- Spins pesticide into fine, even drops under a drone's rotor, at up to 20,000 rpm.
- Datum: the middle of a knurled steel bush, 9 mm across and 5 mm long, which this part holds and which is clamped to the motor's spindle. Both ends of the bush must stay bare.
- An M4 nut, 7 mm across flats, tightens against the bush from below.
- Liquid, 0.3 L/min at 13,500 rpm and at most 0.11 L/min at 20,000 rpm, drops from above at a radius of 10.5 mm.
- A plastic cover turns with the disc and is carried by it. Its flat underside is 2.2 mm above the datum, from radius 15.8 to 30.2 mm. Inside that, a rim round its 28 mm eye hangs 1.5 mm lower. Its lip, 82 mm across, ends 7.2 mm below the datum.
- The motor gives 0.018 N m.
- 2,000 a year.

Even drops need an even film, fed to many equal points. The liquid falls into a well round the hub, passes between 12 vanes and spreads over a flat floor. There 72 grooves, 0.5 mm deep, lead it to 72 teeth at the rim, about 3.5 mm apart. Cutting those into 2,000 discs a year would cost far more than a mould, so the disc is injection-moulded round its bush.

Polypropylene resists the chemicals and is light. At 20,000 rpm the rim, 40 mm from the axis, runs at 84 m/s, and a free ring would carry 905 x 84² = 6.4 MPa, well below what PP bears.

The floor is 1.8 mm thick and ends 1 mm below the cover's lip, which leaves the slit for the spray. The vanes rise to the cover's underside and are the land it is welded to; they taper slightly to leave the mould. The hub is 4 mm thick, so the bush stands 0.5 mm proud at both ends. Below it, a recess 11 mm wide takes the nut.

The model, in build123d:

```python
"""Atomiser disc. Its origin is the middle of its bush."""

import math
from build123d import *

DISC_D = 82
DISC_EYE_D = 28
DISC_Z = (-190, -176)
DISC_WALL = 1.8
DISC_HUB_D = 15
DISC_HUB_H = 4
VANES = 12
VANE_T = 1.3
VANE_R = 28
BUSH_D = 9
BUSH_Z = (-182.5, -177.5)
TEETH, TOOTH_H, DISC_GROOVE = 72, 1.5, 0.5  # a groove leads the film to each tooth of the rim


def sin(a):
    return math.sin(math.radians(a))


def cos(a):
    return math.cos(math.radians(a))


def ring_of(r, count, start=0):
    return [(r * cos(start + 360 * k / count), r * sin(start + 360 * k / count)) for k in range(count)]


BUSH_MID = sum(BUSH_Z) / 2


def round_section(points):
    """A half section whose corners with a third figure are rounded to that radius."""
    with BuildSketch(Plane.XZ) as section:
        Polygon(*[p[:2] for p in points], align=None)
        for r, z, *radius in points:
            if radius:
                fillet(section.vertices().sort_by_distance((r, z, 0))[0], radius[0])
    return section.sketch


low, hub_r, rim, roof = DISC_Z[0] - BUSH_MID, DISC_HUB_D / 2, DISC_D / 2 - 1, DISC_Z[1] - DISC_WALL - BUSH_MID
with BuildPart() as disc:
    revolve(round_section([(BUSH_D / 2, -DISC_HUB_H / 2), (hub_r - DISC_WALL - 0.2, -DISC_HUB_H / 2), (hub_r - DISC_WALL, low), (VANE_R, low), (VANE_R, low + DISC_WALL),
                           (hub_r, low + DISC_WALL, 1), (hub_r - 0.3, DISC_HUB_H / 2, 1), (BUSH_D / 2, DISC_HUB_H / 2)]), Axis.Z)
    with BuildSketch(Plane.XY.offset(low)):
        Polygon(*[point for pair in zip(ring_of(rim, TEETH), ring_of(rim - TOOTH_H, TEETH, 180 / TEETH)) for point in pair], align=None)
        Circle(VANE_R - 1, mode=Mode.SUBTRACT)
    extrude(amount=DISC_WALL)
    with Locations((0, 0, low + DISC_WALL)), PolarLocations((VANE_R + rim) / 2 + 1, TEETH):
        Box(rim - VANE_R, DISC_GROOVE / cos(45), DISC_GROOVE / cos(45), rotation=(45, 0, 0), mode=Mode.SUBTRACT)
    eye = DISC_EYE_D / 2 + DISC_WALL + 0.15
    with BuildSketch(Plane.XY.offset(low + DISC_WALL)):
        with PolarLocations((eye + VANE_R) / 2, VANES):
            Rectangle(VANE_R - eye, VANE_T)
    extrude(amount=roof - low - DISC_WALL, taper=0.6)

result = disc.part
```
